Cooling air enters a field machine through filter mats on its front covers, and each mat sits under a hood that keeps off rain and splashes. The mat is 355 × 308 × 15 mm, stiff enough to hold its shape, and must slide out sideways by hand, without tools, with 25 mm left standing out to grip. Behind it the flat cover has openings over an area of 290 × 270 mm, centred on the hood. Hoods are stacked at 316 mm pitch, and there are 400 mm of width for each. Up to 480 m³/h passes through one. A year's production needs 360.

The mat has to leave sideways, so the hood is a sleeve: a sheet with only its top and bottom edges folded back to the cover, and both sides open. It is 330 mm wide, which lets the 355 mm mat stand out by 25, and 310 mm high, which leaves 6 mm to the next hood for welding.

In 1.5 mm DC01 a depth of 15 mm leaves 13.5 mm inside. The 15 mm mat is squeezed by a tenth, and that holds it without a clip.

Fourteen louvres, 290 mm long at 19 mm pitch, open downward so that water runs over them. Each opens about 8.5 mm, roughly 33,000 mm² in all, and 480 m³/h then enters at 4 m/s. The turret press forms them one after another with the same tool, so 360 hoods a year need no die of their own.

CAD program (FreeCAD, mm):

```python
"""Intake louvre."""

import FreeCAD as App
import Part
from FreeCAD import Vector

LOUVRE_PANEL = (330, 310)
LOUVRE_RISE = 15
LOUVRE_T = 1.5
LOUVRE_W, LOUVRE_H, LOUVRE_PITCH, LOUVRE_MARGIN = 16, 10, 19, 20


def rounded_block(length, width, height, radius):
    """Block standing on z = 0, with its two top edges along x rounded."""
    block = Part.makeBox(length, width, height, Vector(-length / 2, -width / 2, 0))
    edges = [e for e in block.Edges
             if abs(e.CenterOfMass.x) < 1e-6 and abs(e.CenterOfMass.z - height) < 1e-6]
    return block.makeFillet(radius, edges)


def louvre_rows(size):
    count = int((size[1] - 2 * LOUVRE_MARGIN - LOUVRE_W) // LOUVRE_PITCH) + 1
    return [(k - (count - 1) / 2) * LOUVRE_PITCH for k in range(count)]


def prism(points, direction):
    return Part.Face(Part.makePolygon(points + points[:1])).extrude(direction)


def louvre_hood(length):
    """The room under one louvre: highest along its cut edge, falling to the other three."""
    x = length / 2
    wedge = prism([
        Vector(-x, -LOUVRE_W / 2, 0),
        Vector(-x, LOUVRE_W / 2, 0),
        Vector(-x, -LOUVRE_W / 2, LOUVRE_H),
    ], Vector(length, 0, 0))
    # ends slope at 45 degrees
    trapezoid = prism([
        Vector(-x, -LOUVRE_W, 0),
        Vector(x, -LOUVRE_W, 0),
        Vector(x - LOUVRE_H, -LOUVRE_W, LOUVRE_H),
        Vector(-x + LOUVRE_H, -LOUVRE_W, LOUVRE_H),
    ], Vector(0, 2 * LOUVRE_W, 0))
    return wedge.common(trapezoid)


def louvres(sheet, size):
    hood = louvre_hood(size[0] - 2 * LOUVRE_MARGIN)
    rows = louvre_rows(size)
    outer = [hood.translated(Vector(0, y, LOUVRE_RISE)) for y in rows]
    inner = [hood.translated(Vector(0, y, LOUVRE_RISE - LOUVRE_T)) for y in rows]
    return sheet.fuse(outer).removeSplitter().cut(inner)


def mat_sleeve():
    """The hood before its louvres are formed, open at both sides; the cover's face is z = 0, and y points up on the machine."""
    w, h = LOUVRE_PANEL
    outside = rounded_block(w, h, LOUVRE_RISE, 2 * LOUVRE_T)
    inside = rounded_block(w, h - 2 * LOUVRE_T, LOUVRE_RISE - LOUVRE_T, LOUVRE_T)
    return outside.cut(inside)


panel = louvres(mat_sleeve(), LOUVRE_PANEL)

result = panel.removeSplitter()
Part.show(result)
```
